Design the carrier on which a wet tissue sample is frozen and then sliced. It holds tissue up to 30 mm across and 10 mm high, which must freeze fast and not shear off.

For freezing it stands on a cold metal face, in a 6.3 mm bore 16 mm deep. The closest bores are 31 mm apart, and two of these carriers may stand side by side. For slicing it moves to a head with a 6.1 mm bore. There an M4 screw presses from the side, its axis 8 mm below the face.

The blade pushes sideways with 30 N, at the top of the tissue at worst. Temperatures go down to −60 °C, and the carrier is autoclaved between patients. One goes with each machine, 400 a year.

The heat must leave through the carrier, so I choose 6061 aluminium, turned in one piece and anodised for the autoclave.

The plate is 30 mm across, the size of the largest tissue, and leaves 1 mm between neighbours at 31 mm pitch. It is 4 mm thick. Nine V-grooves, 1.5 mm apart and 0.4 mm deep, give the frozen mounting medium something to key into. They are concentric rings, cut in the same turning.

The stem is 6 mm in diameter for both bores. At 14 mm it reaches 6 mm past the screw's axis and stops 2 mm short of the cold bore's floor, so the plate always sits flat on the cold face.

At the stem's root, 30 N acts on a 14 mm lever: 420 N·mm / 21.2 mm³ = 20 MPa, which is low for this alloy.

CAD program (build123d, mm):

```python
"""Large disc."""

from math import radians, sin, tan
from build123d import *

ADD = Mode.ADD
CUT = Mode.SUBTRACT
STEM_D = 6
STEM_L = 14


def spot(axis, u, v, w):
    return Vector({"x": (w, u, v), "y": (u, w, v), "z": (u, v, w)}[axis])


def rounded(points, radii, closed=True):
    """A wire through the points, with its corners rounded."""
    corners = []
    for k, (p, r) in enumerate(zip(points, radii)):
        a, b = (points[k - 1] - p).normalized(), (points[(k + 1) % len(points)] - p).normalized()
        half = radians(a.get_angle(b)) / 2
        corners.append((p + a * (r / tan(half)), p + (a + b).normalized() * (r / sin(half) - r), p + b * (r / tan(half))) if r else (p,))
    edges = []
    for this, following in zip(corners, corners[1:] + corners[:closed]):
        edges += [Edge.make_three_point_arc(*this)] if len(this) > 1 else []
        edges += [Edge.make_line(this[-1], following[0])] if (this[-1] - following[0]).length > 1e-5 else []
    return Wire(edges)


def section(axis, points, level=0):
    return Face(rounded([spot(axis, *p[:2], level) for p in points], [sum(p[2:]) for p in points]))


def spin(points, mode=ADD):
    revolve(section("y", points), Axis.Z, mode=mode)


def steps(start, *lengths, bore=0, edge=0.4):
    """A turned piece along z from (diameter, end) pairs, with its ends chamfered."""
    points, z = [], start
    for d, end in lengths:
        points += [(d / 2, z), (d / 2, end)]
        z = end
    (r0, z0), (r1, z1) = points[0], points[-1]
    if edge:
        points = [(r0 - edge, z0), (r0, z0 + edge), *points[1:-1], (r1, z1 - edge), (r1 - edge, z1)]
    spin([(bore / 2, z0), *points, (bore / 2, z1)])


def disc_grooves(d):
    return [1.5 * k for k in range(1, int(d / 3))]


d = 30

with BuildPart() as p:
    steps(-STEM_L, (STEM_D, 0), *([(d, 1.2), (22.4, 2.8)] if d == 25 else []), (d, 4), edge=0.3)
    for r in disc_grooves(d):
        spin([(r - 0.4, 4), (r, 3.6), (r + 0.4, 4)], CUT)

result = p.part
```
